Design the lower leg of a small magnetic relay, which lets go when a coil's weak signal cancels part of its magnets' flux. 30,000 a year.

Datum: the pole face, with lengths running back from it and widths from the centre line. An armature 5 mm wide lies against the pole face, reaching 0.9 mm below your upper side, and is held there with 2.4 N. Two rod magnets, 3 mm in diameter, stand on the upper side, 2.6 mm back and 3.6 mm to each side. A matching upper leg has a back 1 mm thick and 5 mm wide, which comes down onto your upper side and ends 12.8 mm back; a 3 micron copper seam lies in that joint.

The coil slips on from the rear and needs the stretch from 5.2 to 11.7 mm; its bobbin will be made to fit you. The case is 10.3 mm wide inside. The signal is only half an ampere turn, so stray air gaps and magnetic hardness cost sensitivity directly.

Half an ampere turn leaves nothing to waste, which points to a soft nickel-iron.

The pole face settles the grade. It meets the armature over 5 × 0.9 mm, and 2.4 N there needs √(2 × 4π·10⁻⁷ × 2.4/4.5·10⁻⁶) = 1.16 T. The 48% nickel grade carries that; the softer 80% grade would saturate.

In plan the plate is a T. The front 5.2 mm is a shoe 10.2 mm wide, just enough to stand both magnets on fully. Behind it a shank 5 mm wide runs through the coil to the joint, 12.8 mm from the pole face. A narrow shank keeps the turns short, and so the coil's resistance low.

It is blanked flat from 1 mm strip, with no bends. Blanking hardens the edges magnetically, so it is annealed in hydrogen afterwards. The joint side is then lapped, which takes off 0.05 mm, and the pole face is lapped together with the upper leg's, so that the armature touches both.

The part in OpenSCAD (millimetres):

```openscad
// Relay pole plate, drawn where it sits in the product: the pole face lies at X = -5.7 and looks toward +X,
// the upper side lies at Y = 45.7, and the centre line at Z = 8.5.

$fn = 96;

RELAY_H = 47.7;
RELAY_Z = 8.5;
RELAY_V = [-18.5, -5.7];
RELAY_T = 1;
RELAY_W = 5;
RELAY_SHOE = [5.2, 10.2];
MAGNET = [3, 4];
POLE_STOCK = 0.05;

function about(middle, width) = [middle - width / 2, middle + width / 2];

POLE_PLATE_H = about(RELAY_H, MAGNET[1] + RELAY_T)[0];

stock = 0;

plate = about(POLE_PLATE_H, RELAY_T);
under = plate[0];
seam = plate[1];

module rect(x, y) {
    polygon([[x[0], y[0]], [x[1], y[0]], [x[1], y[1]], [x[0], y[1]]]);
}

// sketch in Z and X, extruded along Y
module pad_across(start, end) {
    rotate([-90, -90, 0])
        translate([0, 0, start])
            linear_extrude(height = end - start)
                children();
}

// The plan of both legs of the relay: a shank, and a shoe that takes the magnets.
module relay_leg(stock) {
    back = RELAY_V[0];
    face = RELAY_V[1];
    shoe = face - RELAY_SHOE[0];

    union() {
        rect(about(RELAY_Z, RELAY_W), [back, shoe]);
        rect(about(RELAY_Z, RELAY_SHOE[1]), [shoe, face + stock]);
    }
}

pad_across(under + POLE_STOCK, seam + stock)
    relay_leg(stock);
```
